A robot arm's power switch and supply socket need a panel at the side of its base plate. Measure from the plate's top and the panel's front face.

The base plate has two 4-40 bolts, 25.4 mm apart and 10 mm behind the front face, which end 6.5 mm above the plate. Their lock nuts sit on top of whatever you clamp there, 6.35 mm across flats and 3.6 mm high.

The toggle switch has an M6 bush 8 mm long, a nut 8 mm across flats, and a case behind the panel 7.9 mm wide and 13.2 mm high. The socket has an M8 bush 4.5 mm long, a 2 mm nut 10 mm across flats, and a body 10.5 mm in diameter. Users may add a second switch of the same kind for a supply of their own, so leave a place for it.

Plugging in pushes on the socket with up to 30 N. It lives indoors and is seen from the front. 2,000 a year.

Three fittings in a row and two bolts at right angles to them call for a simple angle. It is 1.52 mm 5052-H32 sheet, laser cut, bent once and anodised black. The thin sheet leaves 3 mm of the socket's short bush for its 2 mm nut.

The three holes are 12.4 mm apart: one for the switch, one left free for a second, and one of 8.1 mm for the socket. At that pitch the panel nuts can turn without touching, and the panel is 39 mm wide.

The holes lie 13.5 mm up. The switch's case then ends 6.9 mm above the plate and the socket's body 8.2 mm, while the bolts on the foot end at 6.5 mm. Both fittings clear them, and so does a second switch, by 0.4 mm.

A 30 N push on the socket acts 12 mm above the foot and bends the sheet with 30 × 12 / (39 × 1.52² / 6) = 24 MPa, far below its yield. The free corners are rounded to 3 mm because hands come near them.

CAD program (CadQuery, mm):

```python
"""Switch bracket."""

import cadquery as cq

SHEET, BEND_R = 1.52, 1.6
HOLE_4_40 = 3.1
PANEL_W = 39
PANEL_H = 23
PANEL_FOOT = 15
PANEL_CORNER = 3
PANEL_PITCH, PANEL_HOLE_Z, SWITCH_HOLE, JACK_HOLE = 12.4, 13.5, 6.2, 8.1
PANEL_BOLTS, PANEL_BOLT_Y = 25.4, 10

rise = SHEET + BEND_R
bracket = (
    cq.Workplane("YZ")
    .moveTo(PANEL_FOOT, 0)
    .lineTo(rise, 0)
    .tangentArcPoint((0, rise), relative=False)
    .lineTo(0, PANEL_H)
    .lineTo(SHEET, PANEL_H)
    .lineTo(SHEET, rise)
    .tangentArcPoint((rise, SHEET), relative=False)
    .lineTo(PANEL_FOOT, SHEET)
    .close()
    .extrude(PANEL_W / 2, both=True)
    .edges("(|Z and >Y) or (|Y and >Z)")
    .fillet(PANEL_CORNER)
)

bracket = (
    bracket.copyWorkplane(cq.Workplane("XY"))
    .pushPoints([(-PANEL_BOLTS / 2, PANEL_BOLT_Y), (PANEL_BOLTS / 2, PANEL_BOLT_Y)])
    .circle(HOLE_4_40 / 2)
    .cutBlind(SHEET)
)

for k, hole in ((-1, SWITCH_HOLE), (0, SWITCH_HOLE), (1, JACK_HOLE)):
    bracket = (
        bracket.copyWorkplane(cq.Workplane("XZ"))
        .moveTo(k * PANEL_PITCH, PANEL_HOLE_Z)
        .circle(hole / 2)
        .cutBlind(-SHEET)
    )

result = bracket
```
